- Hangs one corner of a drone's liquid tank from a landing leg.
- Leg: 20 mm carbon tube, leaning 21° from upright with its top inboard. It may not be drilled.
- Datum: the point where the leg's centre line crosses the plane of the tank's top ledge, which is level.
- An upright M5 bolt comes up through the ledge 25.7 mm inboard of the datum. A steel bush of 7 mm round it stands on a washer under the tank's belt, which is 26 mm deep and of HDPE, ends 2.9 mm above the ledge and takes the bolt's preload.
- The bolt's nut is 13 × 8 × 4 mm. No spanner reaches it.
- Height on the leg must be adjustable until the tank is bolted up.
- Worst load: 260 N downward at the bolt, in a 3 g landing.
- Outdoors, wet with crop chemicals. 16,000 a year.

A tube that can't be drilled, and a height that is set last, both call for a slit clamp. The ring is 34 mm long with a 20.1 mm bore and a wall of about 3 mm. Two M3 screws close its 1.8 mm slit on the outboard side, away from the tank.

Toward the tank the ring carries a level floor, 21° off square to the leg so that it lies flat on the ledge. The floor is 3.2 mm thick and the bush stands 2.9 mm high, so the nut nips the floor and the tank's belt by 0.3 mm together before steel takes the preload. Nearly all of that goes into the belt, which is deeper and softer.

The ring's wall is about 13 mm from the bolt, so the landing load bends this arm by 260 × 0.013 = 3.4 N m at its root. Two upright cheeks, 8.4 mm apart at the nut, stiffen it, and they also stop the 8 mm nut from turning.

It is moulded in PA6-GF30, parted through the leg's axis; the bore is then reamed, because draft would spoil the grip, and the bush's 7.2 mm hole is drilled, because it leans 21° from the cores along the leg. Slip on the leg is to be tested.

The part in OpenSCAD (millimetres):

```openscad
/*
Tank bracket. The tank hangs under its floor; the nut stands between its cheeks.

Z runs up the leg and X outboard. The origin is the centre of the ring's lower end, 5.5 mm up the leg from the brief's datum.
*/

$fn = 96;
eps = 0.01;

DRAFT = 1;
LEAD_IN = 0.6;
M3_CLOSE = 3.2;
TRACK = 614;
SPLAY = 21;
LEG_D = 20;
LEG_SEAT = 20.1;
FOOT_D = 45;
SKID_Z = FOOT_D / 2;
CLAMP_R = 13;
EAR_X = 16.5;
EAR_R = 4.6;
EAR_HALF = 5.4;
SLIT = 1.8;
BRACKET_S = 277;
BRACKET_L = 34;
BRACKET_EARS = [7, 27];
BRACKET_FLOOR = 3.2;
BRACKET_GAP = 9;
BELT_TOP = 276;
TANK_BOLT_X = 184;
TANK_BUSH_D = 7;

BRACKET_SEAT = (BELT_TOP - SKID_Z) / cos(SPLAY) - BRACKET_S;  // where the tank's ledge crosses the leg's centre line
BRACKET_BOLT = TANK_BOLT_X - TRACK / 2 + (BELT_TOP - SKID_Z) * tan(SPLAY);
tip = BRACKET_BOLT - 7;

// A convex outline in the XZ plane, extruded either way with draft.
module drafted_both(half) {
    rotate([90, 0, 0])
        hull() {
            linear_extrude(eps, center = true) children();
            linear_extrude(2 * half, center = true)
                offset(delta = -half * tan(DRAFT)) children();
        }
}

// A slot for cutting down from the height z, which narrows by half a degree.
module cored_slot(x0, x1, width, z, depth) {
    inset = depth * tan(0.5);
    hull() {
        translate([x0, -width / 2, z])
            cube([x1 - x0, width, eps]);
        translate([x0 + inset, -width / 2 + inset, z - depth])
            cube([x1 - x0 - 2 * inset, width - 2 * inset, eps]);
    }
}

// The chamfer at the mouth of a bore, which runs up from z = 0.
module lead_in(d) {
    r = d / 2 + LEAD_IN;
    depth = LEAD_IN + 0.4;
    translate([0, 0, -eps])
        cylinder(h = depth + eps, r1 = r + eps, r2 = r - depth);
}

// The tank's level, seen from the splayed leg.
module bracket_level() {
    translate([0, 0, BRACKET_SEAT]) rotate([0, SPLAY, 0]) children();
}

// All that lies higher than z over the tank's ledge.
module above_ledge(z) {
    bracket_level() translate([-100, -50, z]) cube([200, 100, 100]);
}

// A clamp's lug, with room for an M3 screw.
module ear(z) {
    drafted_both(EAR_HALF)
        hull()
            for (x = [EAR_X - 8, EAR_X])
                translate([x, z]) circle(EAR_R);
}

module cheeks() {
    difference() {
        intersection() {
            bracket_level()
                drafted_both(7.4)
                    polygon([[tip, -1], [-9, -1], [-9, 34], [tip + 3, 34], [tip, 30]]);
            above_ledge(0);
        }
        intersection() {
            cored_slot(-45, 0, BRACKET_GAP, BRACKET_L + 8, BRACKET_L + 8);
            above_ledge(BRACKET_FLOOR);
        }
    }
}

// The leg's seat, cut to size.
module leg_bore() {
    translate([0, 0, -1]) cylinder(h = BRACKET_L + 2, d = LEG_SEAT);
    translate([0, 0, BRACKET_L]) mirror([0, 0, 1]) lead_in(LEG_SEAT);
    lead_in(LEG_D - 0.4);
}

difference() {
    union() {
        intersection() {
            union() {
                cheeks();
                translate([0, 0, -1]) cylinder(h = BRACKET_L + 2, r = CLAMP_R);
            }
            translate([-50, -50, 0]) cube([100, 100, BRACKET_L]);
        }
        for (z = BRACKET_EARS) ear(z);
    }
    leg_bore();
    cored_slot(0, 30, SLIT, BRACKET_L, BRACKET_L + 1);
    for (z = BRACKET_EARS)
        translate([EAR_X, 0, z])
            rotate([90, 0, 0])
                cylinder(h = 2 * (EAR_HALF + 1), d = M3_CLOSE, center = true);
    bracket_level()
        translate([BRACKET_BOLT, 0, -1])
            cylinder(h = BRACKET_FLOOR + 2, d = TANK_BUSH_D + 0.2);
}
```
